Each rear axle of the robot runs in a bought two-bolt flange bearing near the wheel, and that bearing needs a seat in the welded tube frame. Datum is the axle's centre. The bearing's flange is 113 mm long, level, and 60 mm high, with 12 mm holes 45 mm ahead and behind for M10 screws. Its insert swivels. The axle is 25 mm thick where it passes the seat, and is pushed in from outside.

The lower rail's top face is 32 mm below the datum, and the rear post's front face 61 mm behind it. Both tubes are 25 mm wide.

A bump sends 1.7 kN upward through the bearing, and the chain pulls it forward with up to 0.6 kN. Weld distortion of a millimetre must not matter. We need 40 a year, for outdoor use.

A flat plate standing on the rail and against the post carries both loads in its own plane, so it needs no folds. I laser cut it from 5 mm S235 and weld it along the two tubes. On the bearing's side the weld leaves out the 20 mm to either side of the axle's centre, on rail and post alike, because the flange comes within 2 mm of the rail and 4.5 mm of the post and would sit on the bead. It measures 126 × 67 mm, which backs the whole flange. The front upper corner is cut off by 15 mm.

The axle's hole is 30 mm, 2.5 mm clear all round. The screw holes are 11 mm. With the bearing's 12 mm holes that gives M10 screws 3 mm of total play, which takes up weld distortion, and the insert swivels into line. Friction then has to hold the bearing: at 40 N m each screw clamps about 20 kN, so two hold 2 × 20 × 0.15 = 6 kN against some 1.8 kN. The seat and the spots under the screws' heads stay free of powder, which would creep and lose that clamping.

The part in build123d (millimetres):

```python
"""Bearing plate, drawn lying flat: the origin is the axle's centre, x points to the rear and y up."""

from build123d import *

WHEELBASE = 630
REAR_X = WHEELBASE / 2
TYRE_R = 165
AXLE_Z = TYRE_R
CLEAR = {3: 3.4, 4: 4.5, 5: 5.5, 6: 6.6, 8: 9, 10: 11}  # ISO 273 medium
TUBE = 25
TUB_X = 27  # the frame's middle, from midway between the axles
FRAME_L = 748
FRAME_Z0 = 108
END_X = (TUB_X - (FRAME_L - TUBE) / 2, TUB_X + (FRAME_L - TUBE) / 2)
PLATE_T = 5
AXLE_HOLE = 30
UNIT_BOLTS = 90
BEARING_PLATE_X0, BEARING_PLATE_Z1, BEARING_PLATE_CORNER = 250, 200, 15
PLATE_X1 = END_X[1] - TUBE / 2


def axle_holes():
    """In a plate's sketch about the rear axle: the holes for the axle and for the bearing unit's screws."""
    Circle(AXLE_HOLE / 2, mode=Mode.SUBTRACT)
    with GridLocations(UNIT_BOLTS, 0, 2, 1):
        Circle(CLEAR[10] / 2, mode=Mode.SUBTRACT)


x0, x1, z0, z1 = BEARING_PLATE_X0 - REAR_X, PLATE_X1 - REAR_X, FRAME_Z0 + TUBE - AXLE_Z, BEARING_PLATE_Z1 - AXLE_Z
with BuildPart() as plate:
    with BuildSketch():
        Polygon((x0, z0), (x1, z0), (x1, z1), (x0 + BEARING_PLATE_CORNER, z1), (x0, z1 - BEARING_PLATE_CORNER), align=None)
        axle_holes()
    extrude(amount=PLATE_T)

result = plate.part
```
